Customers set three small position sensors along a linear axis and move them as they tune the machine. They need a track on the side of the steel guide rail.

The rail's flank is flat from its base up to 25 mm, and 440 mm long. It has M2.5 threads, 5 mm deep, at mid-length and 195 mm to either side, all 17 mm above the base. Sensors clamp with M3 screws into square nuts, 5.5 mm across and 1.8 thick, and must slide past the track's own fixings. A carriage wing passes above with its lower edge 30.5 mm over the base. The track may stand out 10 mm at most. Loads are those of a cable tug. Yearly need: 400.

Sensors that can sit anywhere call for a continuous slot, so the track is extruded in 6063-T6, sawn to 436 mm and clear anodised.

The profile is 10 mm high and 5.5 thick. Its channel is 6.2 mm wide and 2.5 deep, which holds the square nut and stops it turning. The mouth is 3.4 mm, enough for an M3 screw, and the lips that the nut pulls on are 1.2 thick.

The track's own countersunk M2.5 screws go through the 1.8 mm back. A 6 mm hole through the lips lets each head pass. Once home, the heads are flush with the channel's floor and the nuts slide over them. Right over these three holes a nut finds too little lip to clamp on. The ends stay open, so nuts can be added later.

The model, in FreeCAD:

```python
"""Sensor rail. Lies on its back, the slot up."""

import FreeCAD as App
import Part
from FreeCAD import Vector

SENSOR_RAIL_L = 436
SENSOR_RAIL_H = 10
SENSOR_RAIL_T = 5.5
SENSOR_EDGE_R = 0.4
SENSOR_BACK, SENSOR_LIP, SENSOR_ROOM, SENSOR_SLOT = 1.8, 1.2, 6.2, 3.4  # takes M3 square nuts, DIN 562
SENSOR_SCREWS = (-195, 0, 195)
SENSOR_LIP_HOLE = 6
CLEARANCE = {2: 2.4, 2.5: 2.9, 3: 3.4, 4: 4.5, 6: 6.6}
SUNK_HEAD = {2.5: (5.6, 1.5), 4: (8.96, 2.5)}  # ISO 10642: head, key


def both_sides(half):
    """A whole outline from its right half."""
    return half + [(-a, b) for a, b in reversed(half)]


def sensor_rail_section():
    """(Height from its middle, distance from its back) of the slotted profile."""
    lip = SENSOR_RAIL_T - SENSOR_LIP
    return both_sides([
        (SENSOR_RAIL_H / 2, 0), (SENSOR_RAIL_H / 2, SENSOR_RAIL_T), (SENSOR_SLOT / 2, SENSOR_RAIL_T), (SENSOR_SLOT / 2, lip), (SENSOR_ROOM / 2, lip), (SENSOR_ROOM / 2, SENSOR_BACK)])


points = [Vector(-SENSOR_RAIL_L / 2, y, z) for y, z in sensor_rail_section()]
section = Part.Face(Part.makePolygon(points + points[:1]))
rail = section.extrude(Vector(SENSOR_RAIL_L, 0, 0))
long_edges = [e for e in rail.Edges if abs(e.Length - SENSOR_RAIL_L) < 1e-6]
rail = rail.makeFillet(SENSOR_EDGE_R, long_edges)

hole_r = CLEARANCE[2.5] / 2
head_r = SUNK_HEAD[2.5][0] / 2
sink = head_r - hole_r  # 90 degree countersink
for x in SENSOR_SCREWS:
    rail = rail.cut(Part.makeCylinder(SENSOR_LIP_HOLE / 2, SENSOR_RAIL_T, Vector(x, 0, SENSOR_BACK)))  # the head passes the lips
    rail = rail.cut(Part.makeCylinder(hole_r, SENSOR_BACK, Vector(x, 0, 0)))
    rail = rail.cut(Part.makeCone(hole_r, head_r, sink, Vector(x, 0, SENSOR_BACK - sink)))

result = rail.removeSplitter()
Part.show(result)
```
